First gear of a micro servo's reduction, fixed on the motor's shaft and driving a larger wheel at a fifth of its speed.

Datum: the pinion's lower end, 0.05 mm above a fixed deck; z up.

- Shaft: Ø1.0 mm, 0.8 mm across its flat, which starts at z 0 and faces sideways.
- Mating wheel: 45 teeth, module 0.2, 20° pressure angle, profile shift −0.38, addendum 1.15 modules, tip Ø9.31 mm. Centre distance 5.4 mm; its face runs from z 0.15 to 0.75.
- Another gear reaches within 0.73 mm of the shaft's axis, from z 1.95 up.
- Torque 2.8 mN m at stall, both ways; up to 20,000 rpm.
- Greased, −20 to +60 °C.
- Must never slip or creep along the shaft.
- 100,000 a year.

A fifth of the speed against 45 teeth means 9 teeth. So few teeth have thin roots, and a 1 mm shaft has to pass inside them. The wheel's shift of −0.38 is matched by +0.38 here. That moves the root out and leaves 0.19 mm of steel over the bore; without it there would be 0.11 mm.

The bore is D-shaped with 0.02 mm of play. The flat carries the torque, and the play leaves a film for retaining compound, which stops creep. A press fit would load that thin wall in tension.

The length is 1.4 mm, though the wheel needs only 0.6 mm: the rest is grip on the shaft, and 0.55 mm remains below the gear above.

It is moulded in 42CrMo4 with its D-bore cored, then sintered. The bore is sized by broach, and the part is hardened through and tempered to 48 HRC, since a hard case would meet in the middle of such teeth.

CAD program (CadQuery, mm):

```python
"""Motor pinion."""

import math
import cadquery as cq

# module, pinion, wheel, shift, backlash
STAGES = [(0.2, 9, 45, 0.38, 0.04), (0.2, 12, 48, 0.4, 0.04), (0.25, 12, 36, 0.45, 0.03), (0.25, 11, 37, 0.45, 0.03)]
PRESSURE_ANGLE, ADDENDUM, DEDENDUM, LONGER, ROOT_ROUND = 20.0, 1.0, 1.25, 0.15, 0.2  # the last four in modules
MOTOR_PINION_L = 1.4
BOND_PLAY = 0.02
MOTOR_SHAFT_D = 1.0
MOTOR_FLAT = 0.8


def polar(radius, angle):
    return radius * math.cos(angle), radius * math.sin(angle)


def gear_outline(module, teeth, shift, addendum=ADDENDUM, dedendum=DEDENDUM, backlash=0.0):
    """Involute spur teeth with round roots, with one tooth on +x."""
    alpha, pitch_r = math.radians(PRESSURE_ANGLE), module * teeth / 2
    base_r, tip_r, root_r = pitch_r * math.cos(alpha), pitch_r + (shift + addendum) * module, pitch_r + (shift - dedendum) * module
    foot_r = root_r + ROOT_ROUND * module
    if abs(base_r - foot_r) < module / 20:
        foot_r = base_r
    thickness = module * (math.pi / 2 + 2 * shift * math.tan(alpha)) - backlash

    def half_angle(r):
        roll = math.acos(min(base_r / r, 1))
        return thickness / (2 * pitch_r) + math.tan(alpha) - alpha - math.tan(roll) + roll

    start_r = max(foot_r, base_r)
    radii = [start_r + (tip_r - start_r) * f for f in (0, 0.1, 0.3, 0.6, 1)]
    step = 2 * math.pi / teeth
    outline = cq.Workplane("XY").moveTo(*polar(foot_r, -half_angle(foot_r)))
    for middle in (k * step for k in range(teeth)):
        rising = [polar(r, middle - half_angle(r)) for r in radii]
        falling = [polar(r, middle + half_angle(r)) for r in reversed(radii)]
        if start_r > foot_r:
            outline = outline.lineTo(*rising[0])
        outline = (
            outline.spline(rising[1:], includeCurrent=True)
            .threePointArc(polar(tip_r, middle), falling[0])
            .spline(falling[1:], includeCurrent=True)
        )
        if start_r > foot_r:
            outline = outline.lineTo(*polar(foot_r, middle + half_angle(foot_r)))
        outline = outline.threePointArc(polar(root_r, middle + step / 2), polar(foot_r, middle + step - half_angle(foot_r)))
    return outline.close()


def pinion_outline(stage):
    module, pinion, _, shift, _ = stage
    return gear_outline(module, pinion, shift, dedendum=DEDENDUM + LONGER)


def shaft_end_outline(diameter, flat, play=0.0):
    """The section of a D-shaft, flat across its flat, which faces +x."""
    radius = (diameter + play) / 2
    x = flat - (diameter - play) / 2
    y = math.sqrt(radius**2 - x**2)
    return cq.Workplane("XY").moveTo(x, -y).lineTo(x, y).threePointArc((-radius, 0), (x, -y)).close()


blank = pinion_outline(STAGES[0]).extrude(MOTOR_PINION_L)
bore = shaft_end_outline(MOTOR_SHAFT_D, MOTOR_FLAT, BOND_PLAY).extrude(MOTOR_PINION_L)

result = blank.cut(bore)
```
